- Insulates one side of a transformer coil from the steel core round it. Each core window has one.
- Datum: the centre of the core's middle leg. The window runs from 28.6 to 57.15 mm out, is 85.7 mm high and 95 mm deep, and is closed by steel above and below.
- The coil is 84 mm high, and its side is 55.1 mm out. Its ends are bowed on a 128.1 mm radius about a point 50 mm beyond the centre, with 20.7 mm corners. It stands out of the core at front and rear.
- The coil's innermost layer is a paper tube with a 1.5 mm wall and its bore 29 mm out. All turns stop 7 mm short of the coil's upper and lower edges.
- Surface path from turns to core: 8 mm at least. Test: 2.5 kV.
- It goes on from the side before the core sheets are slid in, and carries the coil on the lower steel.
- Class 105, varnished and baked.
- 10,000 a year.

The turns stop 7 mm from the coil's edges, so a coil resting on bare steel would miss the 8 mm surface path. The liner puts a flap over each edge and reaches in to 29 mm, level with the tube's bore. The shortest way left is up the tube and across its wall, 7 + 1.5 = 8.5 mm.

One flat blank of 0.5 mm pressboard, cut with a steel-rule die, makes the side and both flaps with two straight folds. There is no joint at the coil's outer edges, and the steel traps the flaps, so it needs no fixing. Folded, it is 85 mm high and leaves 0.7 mm in the window for the sheets to slide past.

The side panel is 103.5 mm long, 4.3 mm beyond the core at front and rear, so the edge of the steel never faces the bare coil. It stays 1 mm clear of the outer leg. The flaps follow the coil's rounded outline, which keeps its edges covered where they leave the core.

The model, in CadQuery:

```python
"""Window liner. The origin is the centre of the coil, 0.36 mm below the centre of the core's middle leg."""

import math
import cadquery as cq

COIL_H, BOW_CENTRE = 84, 50
PAPER = 0.15
TUBE_WALL, BARRIER_T, WRAP_T, ENAMEL = 1.5, 0.5, 0.5, 0.12
EVEN, LAY = cq.Vector(1, 1, 1), cq.Vector(1, 1, 0.7)  # how a contour grows under paper, and under wire
BORE = cq.Vector(29, 102, 1)  # 0.85 over the tongue, and at its corners 0.7 over the stack
TUBE = BORE + EVEN * TUBE_WALL


def wound(inner, count, gauge):
    """The outer contour of a winding on a contour."""
    layer = LAY * (AWG[gauge] + ENAMEL)
    pitch = layer + EVEN * PAPER
    return inner + pitch * (count - 1) + layer


AWG = {15: 1.45, 14: 1.63, 10: 2.59}
INNER_PRIMARY = wound(TUBE, 4, 15)
SECONDARY = wound(INNER_PRIMARY + EVEN * BARRIER_T, 3, 10)
OUTER_PRIMARY = wound(SECONDARY + EVEN * BARRIER_T, 4, 14)
COVER = OUTER_PRIMARY + EVEN * BARRIER_T
WRAP = COVER + EVEN * WRAP_T
LINER_T = 0.5


def liner_plan():
    """The liner from above: its flaps follow the corners of the coil, and reach in over the tube."""
    half, bow, corner = WRAP.toTuple()

    def bow_y(x):
        return math.sqrt(bow**2 - x**2) - BOW_CENTRE

    middle = (BORE.x + half) / 2
    straight = 2 * (math.sqrt((bow - corner) ** 2 - (half - corner) ** 2) - BOW_CENTRE)
    flaps = (
        cq.Workplane("XY", origin=(0, 0, -COIL_H))
        .moveTo(BORE.x, -bow_y(BORE.x))
        .threePointArc((middle, -bow_y(middle)), (half, -bow_y(half)))
        .lineTo(half, bow_y(half))
        .threePointArc((middle, bow_y(middle)), (BORE.x, bow_y(BORE.x)))
        .close()
        .extrude(2 * COIL_H)
        .edges("|Z and >X")
        .fillet(corner)
    )
    wall = cq.Workplane("XY").box(4 * LINER_T, straight, 2 * COIL_H).translate((half, 0, 0))
    return flaps.union(wall)


inside = (
    cq.Workplane("XZ")
    .rect(2 * (WRAP.x + LINER_T), COIL_H)
    .extrude(WRAP.y, both=True)
    .edges("|Y")
    .fillet(LINER_T)
)
liner = (
    cq.Workplane("XZ")
    .rect(2 * (WRAP.x + 2 * LINER_T), COIL_H + 2 * LINER_T)
    .extrude(WRAP.y, both=True)
    .edges("|Y")
    .fillet(2 * LINER_T)
    .cut(inside)
    .intersect(liner_plan())
)

result = liner
```
